This is the fixed end of a sprung bicycle lamp bracket: the links turn in it, and the socket for the bicycle's blade sits on its back. Datum is the lower pivot; x points toward the lamp, z up.

- Links: two, of 3 mm wire, pivoting at z = 0 and z = 45. Each has legs at y = ±21 whose ends turn inward and stop 24.4 mm apart.
- Spring: a coil 13.7 mm long and 9 mm across, centred 1.8 mm in front of the upper pivot. Its 2.5 x 24 mm pin lies between the link's ends and needs support at both ends. One spring leg presses on the part's front.
- Socket: its edges, 29 mm long and centred at z = 18, fold round two upright edges 30 mm apart.
- Lower stop: on a hard bump the upper link's legs lie level, pointing forward at pivot height, and must stop there. Beyond the spring's share, a hand can add 11 N at 39 mm, or 430 N mm.

Thirty thousand a year, for wet roads.

One pressing can hold both pivots, the pin and the stop. I use 1.5 mm S235 steel, stamped and bent in a progressive die. The eyes are closed round the wire at assembly and enamelled afterwards.

The eyes are 35.6 mm wide over all, with a notch 15 mm wide in the middle. In the upper one the notch takes the 13.7 mm coil. Each half of that eye then holds 5.6 mm of link end and 4.5 mm of the spring's pin.

Between the eyes the plate narrows to a 30 mm waist, 29.6 mm high, where the socket's edges fold round it.

Two ears bend forward at y = ±21, directly under the link's legs. Their tops are at z = 43.5, which is the underside of a level 3 mm wire. They reach 6 mm in front of the pivot, so 430 N mm becomes about 36 N on each. The plate flares out below them to stiffen their roots. It is still a light stop, and its strength is to be tested.

CAD program (CadQuery, mm):

```python
"""Foot plate."""

from math import cos, radians, sin
import cadquery as cq

FOOT_T = 1.5
EYE_PLAY = 0.2
LINK_WIRE = 3
LINK_W = 42
LINK_L = 34
PIVOT_SPAN = 45
EYE_W = 35.6
EYE_CURL = 295
FOOT_W, EAR_H, EAR_L, COIL_ROOM, COIL_NOTCH = 30, 5.5, 6, 15, 5
FOLD_Z = 18
FOLD_H = 29
PIVOT_R = (LINK_WIRE + EYE_PLAY) / 2


def on_eye(z, r, angle):
    """Point of an eye around (0, z), at an angle from where the curl leaves the flat sheet."""
    return (-r * cos(radians(angle)), z + r * sin(radians(angle)))


def both_sides(*corners):
    """The corners, then their mirror images across u = 0."""
    return [*corners, *[(-u, v) for u, v in reversed(corners) if u]]


y, ear_z = LINK_W / 2, PIVOT_SPAN - LINK_WIRE / 2
root, waist = (y - 1.5 * FOOT_T, ear_z - EAR_H), (FOLD_Z - FOLD_H / 2 - 0.3, FOLD_Z + FOLD_H / 2 + 0.3)
outer_r = PIVOT_R + FOOT_T

part = (
    cq.Workplane("XZ", origin=(0, y, 0))
    .moveTo(-outer_r, 0)
    .lineTo(-outer_r, PIVOT_SPAN)
    .threePointArc(on_eye(PIVOT_SPAN, outer_r, EYE_CURL / 2), on_eye(PIVOT_SPAN, outer_r, EYE_CURL))
    .lineTo(*on_eye(PIVOT_SPAN, PIVOT_R, EYE_CURL))
    .threePointArc(on_eye(PIVOT_SPAN, PIVOT_R, EYE_CURL / 2), (-PIVOT_R, PIVOT_SPAN))
    .lineTo(-PIVOT_R, 0)
    .threePointArc(on_eye(0, PIVOT_R, -EYE_CURL / 2), on_eye(0, PIVOT_R, -EYE_CURL))
    .lineTo(*on_eye(0, outer_r, -EYE_CURL))
    .threePointArc(on_eye(0, outer_r, -EYE_CURL / 2), (-outer_r, 0))
    .close()
    .extrude(2 * y)
)

# eyes, a waist for the socket's folds, gussets, and a notch at each end; the upper one takes the spring's coil
outline = (
    cq.Workplane("YZ", origin=(-PIVOT_SPAN, 0, 0))
    .polyline(both_sides((EYE_W / 2, -LINK_L), (EYE_W / 2, waist[0]), (FOOT_W / 2, waist[0]), (FOOT_W / 2, waist[1]), root,
                         (EYE_W / 2, root[1]), (EYE_W / 2, 2 * PIVOT_SPAN)))
    .close()
    .extrude(2 * PIVOT_SPAN)
)
notch = cq.Workplane("XY").box(2 * PIVOT_SPAN, COIL_ROOM, 2 * PIVOT_SPAN).edges("|X").fillet(FOOT_T / 2)
part = (
    part.intersect(outline)
    .cut(notch.translate((0, 0, 2 * PIVOT_SPAN - COIL_NOTCH)))
    .cut(notch.translate((0, 0, -PIVOT_SPAN + FOOT_T)))
)

# ears
inside = (
    cq.Workplane("XY", origin=(-PIVOT_R, 0, root[1]))
    .box(EAR_L + PIVOT_R, 2 * y - FOOT_T, EAR_H, centered=(False, True, False))
    .edges("|Z and <X")
    .fillet(FOOT_T)
)
ears = (
    cq.Workplane("XY", origin=(-outer_r, 0, root[1]))
    .box(EAR_L + outer_r, 2 * y + FOOT_T, EAR_H, centered=(False, True, False))
    .edges("|Z and <X")
    .fillet(2 * FOOT_T)
    .cut(inside)
    .cut(cq.Workplane("XY", origin=(0, 0, root[1])).box(LINK_L, COIL_ROOM + 2 * FOOT_T, EAR_H, centered=(True, True, False)))
    .edges("|Y and >X and <Z")
    .fillet(EAR_H - 1)
)

result = part.union(ears)
```
